This part joins the neck of a robot's welding torch to its contact tip. It carries the current, brings wire and gas to the front, and clamps the nozzle's insulator.

Datum: the neck's end face, forward positive. The neck has an M10 × 1 thread, 15 mm deep. The insulator is a sleeve of 11.1 mm bore, from 0 to 41 mm. The nozzle round it is 17 mm in the bore up to 64 mm, and ends at 84 mm. The tip has an M6 thread 7 mm long and stands 27 mm out of its seat; it must end 1 mm inside the nozzle.

The wire's liner, 4 mm across, runs on to 48 mm. Gas flows round it and has to get out into the nozzle, ahead of the insulator. Current is 350 A at 60% duty. It gets very hot, and is changed with a spanner. 1,500 a year.

Current and heat both call for copper, turned from bar and drilled from both ends.

The tip must end at 83 mm, so its seat lies at 56 mm. Behind the neck's face there is 12 mm of M10 × 1 end with its relief. An 11 mm shank passes the insulator, and a 13 mm collar from 41 mm onwards clamps it. If the shank were 41 mm long, just like the insulator, its shoulder would stop on the neck's face at the same moment, and an insulator that is slightly short would stay loose, with the nozzle on it. So the 8.6 mm relief runs on to 0.5 mm ahead of the neck's face, and only the collar bears, as long as the insulator is less than 0.5 mm short. The current then comes in by the thread alone. The collar leaves 2 mm all round in the nozzle for gas.

The bore is 5 mm, giving 7 mm² round the liner. Two cross holes of 2.5 mm, together 10 mm², let the gas out at 44 mm: ahead of the insulator and behind the tip's thread, so neither covers them.

The thread's relief is the narrowest place, 8.6 mm outside and 5 mm inside, or 38 mm². At 60% duty 350 A heats as 271 A do, which is 7 A/mm² over a neck only 2.5 mm long. The shank has twice the section.

Two flats on the collar take an 11 mm spanner.

The model, in CadQuery:

```python
"""Tip holder. Z points forward, and the neck's end face, the brief's datum, lies at z = 52."""

import cadquery as cq

NECK_END = 52
TIP_COLLAR = 93
TIP_SEAT = 108

# The thread's relief runs on past the neck's face, so that only the collar bears, on the insulator.
TIP_HOLDER = [
    (2.5, NECK_END - 12),
    (5 - 0.7, NECK_END - 12),
    (5, NECK_END - 12 + 0.7),
    (5, NECK_END - 2),
    (4.3, NECK_END - 2),
    (4.3, NECK_END + 0.5),
    (5.5, NECK_END + 0.5),
    (5.5, TIP_COLLAR),
    (6.5, TIP_COLLAR),
    (6.5, TIP_SEAT - 0.5),
    (6.5 - 0.5, TIP_SEAT),
    (2.5, TIP_SEAT),
]

GAS_HOLE = cq.Workplane("YZ", origin=(0, 0, TIP_COLLAR + 3)).circle(2.5 / 2).extrude(7.5, both=True)
TAP = cq.Workplane("XY", origin=(0, 0, TIP_SEAT)).circle(6 / 2).extrude(-9)
FLATS = (
    cq.Workplane("XY", origin=(0, 0, TIP_SEAT - 2))
    .pushPoints([(5.5 + 1, 0), (-5.5 - 1, 0)])
    .box(2, 24, 10)
)  # spanner 11

result = (
    cq.Workplane("XZ")
    .polyline(TIP_HOLDER)
    .close()
    .revolve(360, (0, 0, 0), (0, 1, 0))
    .cut(TAP)
    .cut(GAS_HOLE)
    .cut(FLATS)
)
```
